Turning a hand lever by 44 degrees closes two half nuts on a lathe's leadscrew, and this part carries up to 5 N m from the lever to the cam disc that moves them. From the front face of the housing, the lever's hub has a 16 mm bore 28 mm deep in front; behind the face come a 16 mm bearing bore to 83 mm and the 12 mm thick disc, also bored 16, to 95 mm. In the middle of the disc's thickness an M6 set screw reaches in to the axis; with the nuts open it comes from the left, 20 degrees above the level. While the nuts are open, a 6 mm interlock bar with a 45 degree tip, 8 mm behind the face, must be able to move 2.4 mm into the part from the left and lock it; with the nuts closed it must find no way in, and turning the lever must push it out; 300 a year, lightly oiled.

The shaft is a plain bar, 122 mm long, that does three jobs along its length. It is turned from C45 and ground, since both its fits are on the outside.

In front, 27 mm are ground to 16.04 mm and pressed into the lever's hub. The rest is 15.95 mm and turns in the housing with 0.05 mm of play.

At the back, 6 mm from the end, a 6.2 mm hole reaches down to the axis. The disc's M6 screw stands in it, so the torque is carried by the screw's flank and not by friction alone.

The interlock seat is a 90 degree countersink, 6 mm wide. Its slope matches the bar's tip, so the turning shaft pushes the bar out if nothing holds it. If a feed is engaged, the bar cannot move back and the lever stays locked. After 44 degrees the seat has moved 6 mm round the surface, and the bar meets plain steel.

The part in build123d (millimetres):

```python
"""Half nut shaft. z = 0 at the housing's front face, and z points forward, to the lever; with the nuts open, the machine's left lies at 254 degrees from x."""

from build123d import *

ADD, CUT = Mode.ADD, Mode.SUBTRACT


def about(middle, size):
    return middle - size / 2, middle + size / 2


def mid(span):
    return sum(span) / 2


def size(span):
    return span[1] - span[0]


RUN = 0.05
PRESS = 0.02
ROD_Y = -195
LEAD_AXIS = (ROD_Y, 767.5)
HEAD_Y = (-240, 300)
HUB_SHANK = 95
HUB_SEAT = 27
HUB_RING_Z = -6
CRANK_SEAT_D = 6.2
BOX_Y = (-350, -125)
APRON_Y = (-330, -156)
LEVERS = {"range lever": (454, HEAD_Y[0], 1043, 6, 1), "reverse lever": (241, HEAD_Y[0], 970, -8, 1), "coarse lever": (354, HEAD_Y[0], 970, -8, 1),
          "double lever": (184, BOX_Y[0], 812, 43, 1), "fourfold lever": (291, BOX_Y[0], 812, -22, -1), "leadscrew lever": (415, BOX_Y[0], 812, -22, 1),
          "half nut lever": (1561, APRON_Y[0], LEAD_AXIS[1], -74, 1), "clutch lever": (1391, APRON_Y[0], 697, -65, 1)}
HALF_NUT_SCREW = 160
INTERLOCK_AXIS = (-322, LEAD_AXIS[1])


def outline(points):
    """A polygon; a third number rounds that corner."""
    with BuildSketch() as sketch:
        Polygon(*[p[:2] for p in points], align=None)
        for u, v, radius in (p for p in points if len(p) == 3):
            fillet(sketch.vertices().sort_by_distance((u, v, 0))[0], radius)
    return sketch.sketch


def corners(us, vs, radius=0):
    return [(u, v, radius) if radius else (u, v) for u, v in ((us[0], vs[0]), (us[1], vs[0]), (us[1], vs[1]), (us[0], vs[1]))]


def radial(d, span, angle, z=0, mode=CUT):
    """A hole or barrel across z, between two radii."""
    with Locations(Rot(0, 0, angle) * Pos(mid(span), 0, z) * Rot(0, 90, 0)):
        Cylinder(d / 2, size(span), mode=mode)


def turned(points, mode=ADD):
    revolve(Plane.XZ * outline(points), Axis.Z, mode=mode)


def stepped(start, *steps, bore=0, edge=0.5):
    """A shaft or hub along z: each step is (diameter, where it ends); both ends are chamfered."""
    points, z = [], start
    for d, end in steps:
        points += [(d / 2, z), (d / 2, end)]
        z = end
    (first, _), (last, _) = points[0], points[-1]
    turned([(bore / 2, start), (first - edge, start), (first, start + edge), *points[1:-1], (last, z - edge), (last - edge, z), (bore / 2, z)])


def ring_groove(shaft, z):
    """For an O-ring 12 x 2."""
    turned(corners((shaft / 2 - 1.6, shaft / 2), about(z, 2.7)), CUT)


def lever_shaft(shank, sealed=True, seat=180):
    """Pressed into the lever's hub; the disc's screw stands in a seat that reaches the axis."""
    with BuildPart() as shaft:
        stepped(-shank, (16 - RUN, 0), (16 + 2 * PRESS, HUB_SEAT), edge=0.8)
        if sealed:
            ring_groove(16, HUB_RING_Z)
        radial(CRANK_SEAT_D, (0, 9), seat, 6 - shank)
    return shaft.part


def interlock_seat():
    return spoke(8, 180 - LEVERS["half nut lever"][3], APRON_Y[0] - INTERLOCK_AXIS[0])


def spoke(radius, angle=180, z=0):
    """On a radius, with z outward."""
    return Rot(0, 0, angle) * Pos(radius, 0, z) * Rot(0, 90, 0)


with BuildPart() as shaft:
    add(lever_shaft(HUB_SHANK, False, HALF_NUT_SCREW - LEVERS["half nut lever"][3]))
    with Locations(interlock_seat()):
        CounterSinkHole(1, 3, 4, 90)

result = shaft.part
```
